This rod belongs to the hydraulic cylinder that balances a robot's arm. It is only ever pulled, with up to 38 kN, and it slides in and out with every stroke.

Zero is the centre of the eye at its outer end. The eye has a flat at 47 mm with an M24 x 2 thread that opens into the bearing's seat at 27.5; don't touch the bearing. The piston lies from 423 to 459. It has a plain bore of 26 for its first 5 mm, then M24 x 2 to its far end. Oil at up to 240 bar stands on the near side of the piston and air on the far side, and none may leak along the thread. In between, the rod passes seals and a guide band for a 40 mm shaft. Outside it meets dust and wash water. 1,000 a year.

Both ends screw home against shoulders, which fix the length between eye and piston without measuring: the 40 mm part runs from 47 to 423.

Seals need a smooth, hard surface that doesn't rust, so I take bright C45 bar, grind it and plate it with 20 µm of hard chrome, masking the threads. It finishes at 39.96.

Each end is M24 x 2, with a relief of 21 mm diameter beside the shoulder so that the thread can be cut fully and the shoulder seats flat. Those reliefs are the weakest sections: 38,000 / 346 = 110 MPa. As the rod is only pulled, buckling doesn't matter.

The relief at the piston does a second job. It is 5 long and lies inside the 26 bore, which leaves a ring 2.5 deep. An O-ring of 3 mm cord fits there and shuts the way along the thread. The outer thread starts at 28.5, 1 mm clear of the eye's bearing.

The model, in CadQuery:

```python
"""Piston rod."""

import cadquery as cq

SLIP = 0.04
EYE_FLAT = 47
START, END = 28.5, 458
EDGE = 1.5

ROD = (40 - SLIP) / 2
THREAD = 24 / 2
ROOT = 21 / 2

# The (radius, z) points along the stepped diameters, every proud corner chamfered
profile = [
    (0, START),
    (THREAD - EDGE, START),
    (THREAD, START + EDGE),
    (THREAD, 43),
    (ROOT, 43),
    (ROOT, EYE_FLAT),
    (ROD - EDGE, EYE_FLAT),
    (ROD, EYE_FLAT + EDGE),
    (ROD, 423 - EDGE),
    (ROD - EDGE, 423),
    (ROOT, 423),
    (ROOT, 428),
    (THREAD, 428),
    (THREAD, END - EDGE),
    (THREAD - EDGE, END),
    (0, END),
]

result = cq.Workplane("XZ").polyline(profile).close().revolve(360, (0, 0), (0, 1))
```
